Two side brushes of a floor robot must turn at about 190 rpm in opposite senses, each driven by a square rubber belt, 1.2 mm thick. One shaft, at 519 rpm, drives both. Design the piece that stands at the start of each belt.

One copy is pressed on the shaft's knurled 2.00 mm end, 5.5 long, down to a shoulder. The other idles on a fixed steel pin of 1.8 mm, 12 mm away, and must be driven by the first. The pin's head is 5.7 above the foot of the piece. Each belt's middle runs 3.6 above that foot, to a pulley that measures 19 mm at the belt's middle.

A belt slips at about 7 N mm on the brush, or 2.6 N mm here. Bearings are greased, and some dust gets in. With two in each robot, we need 600,000 a year.

One shape can do both jobs, so one mould makes all 600,000. It is a spur gear with a belt pulley on top, in acetal.

Two equal gears 12 mm apart reverse the second belt at the same speed. In module 0.5 that is 24 teeth each. They are 2.2 thick, and the load of 2.6/6 = 0.4 N is small for them.

The speeds ask for 519/190 = 2.7 to 1, so the pulley is 7 mm at the belt's middle. Its groove is 1.4 wide at the bottom, where it measures 5.8, and flanges of 9 mm keep the belt in.

The bore of 1.98 serves both places: it grips the 2.00 shaft, and turns on the 1.8 pin with 0.18 of play. At 5.5 tall the piece fills the shaft's seat and leaves 0.2 under the pin's head. Only the groove needs slides in the mould.

The part in build123d (millimetres):

```python
"""Pulley gear."""

from math import acos, copysign, cos, degrees, pi, radians, sin, tan
from build123d import *

THIN = 1.5
SIDES = (-1, 1)
SHAFT = 2
GRIP = 0.02  # interference of the bore on the shaft's knurl
PRESS_BORE = SHAFT - GRIP
MODULE, PRESSURE, BACKLASH = 0.5, 20, 0.1
TWIN_TEETH = 24
Z_LOW_CEILING = 34.6
FACE = 2.2
Z_COVER_TOP = Z_LOW_CEILING + THIN
Z_TWINS = Z_COVER_TOP + 0.5
BELT = 1.2
Z_BELT = 40.2
SMALL_PULLEY = 7
FLANGE = 1


def polar(radius, angle):
    return (radius * cos(radians(angle)), radius * sin(radians(angle)))


def outline(corners):
    """A sketch through corners; a third number rounds that corner."""
    with BuildSketch() as sketch:
        with BuildLine():
            Polyline([c[:2] for c in corners], close=True)
        make_face()
        for corner in (c for c in corners if len(c) == 3):
            fillet(sketch.vertices().sort_by_distance((*corner[:2], 0))[0], corner[2])
    return sketch.sketch


def turned(profile, mode=Mode.ADD):
    """Revolves a profile of (radius, z) about the z axis."""
    add(Solid.revolve(Plane.XZ * outline(profile).face(), 360, Axis.Z), mode=mode)


def hole(d, mouth, end, draft=0, lead=0):
    """A round hole, d across at its mouth."""
    far, way = d / 2 - abs(end - mouth) * tan(radians(draft)), copysign(1, end - mouth)
    start = [(d / 2 + lead, mouth), (d / 2, mouth + way * lead)] if lead else [(d / 2, mouth)]
    turned([(0, mouth), *start, (far, end), (0, end)], Mode.SUBTRACT)


def involute(angle):
    return tan(angle) - angle


def half_tooth(teeth, radius, backlash):
    """Half the angle of an involute tooth at a radius."""
    pitch = MODULE * teeth / 2
    base = pitch * cos(radians(PRESSURE))
    return (pi * MODULE - backlash) / 4 / pitch + involute(radians(PRESSURE)) - involute(acos(min(base / radius, 1)))


def spur(teeth):
    """Outline of a spur gear with a tooth on +x."""
    pitch = MODULE * teeth / 2
    root, tip = pitch - 1.25 * MODULE, pitch + MODULE
    start = max(root, pitch * cos(radians(PRESSURE)))
    with BuildSketch() as sketch:
        with BuildLine():
            for k in range(teeth):
                def at(radius, side, tooth=k):
                    return polar(radius, 360 * tooth / teeth + side * degrees(half_tooth(teeth, radius, BACKLASH)))
                for side in SIDES:
                    ThreePointArc(at(start, side), at((start + tip) / 2, side), at(tip, side))
                    if start > root:
                        Line(at(root, side), at(start, side))
                Line(at(tip, -1), at(tip, 1))
                Line(at(root, 1), at(root, -1, k + 1))
        make_face()
    return sketch.sketch


def groove(pitch_d, z):
    """The belt groove of a pulley, from its lower flange to its upper one."""
    root, rim = (pitch_d - BELT) / 2, pitch_d / 2 + FLANGE
    return [(rim, z - 1), (root, z - 0.7), (root, z + 0.7), (rim, z + 1)]


PULLEY_GEAR_H = Z_BELT + 1.9 - Z_TWINS

rim = SMALL_PULLEY / 2 + FLANGE
with BuildPart() as gear:
    extrude(spur(TWIN_TEETH), amount=FACE)
    turned([(0, FACE), (rim, FACE), *groove(SMALL_PULLEY, Z_BELT - Z_TWINS), (rim, PULLEY_GEAR_H), (0, PULLEY_GEAR_H)])
    hole(PRESS_BORE, 0, PULLEY_GEAR_H, lead=0.2)

result = gear.part
```
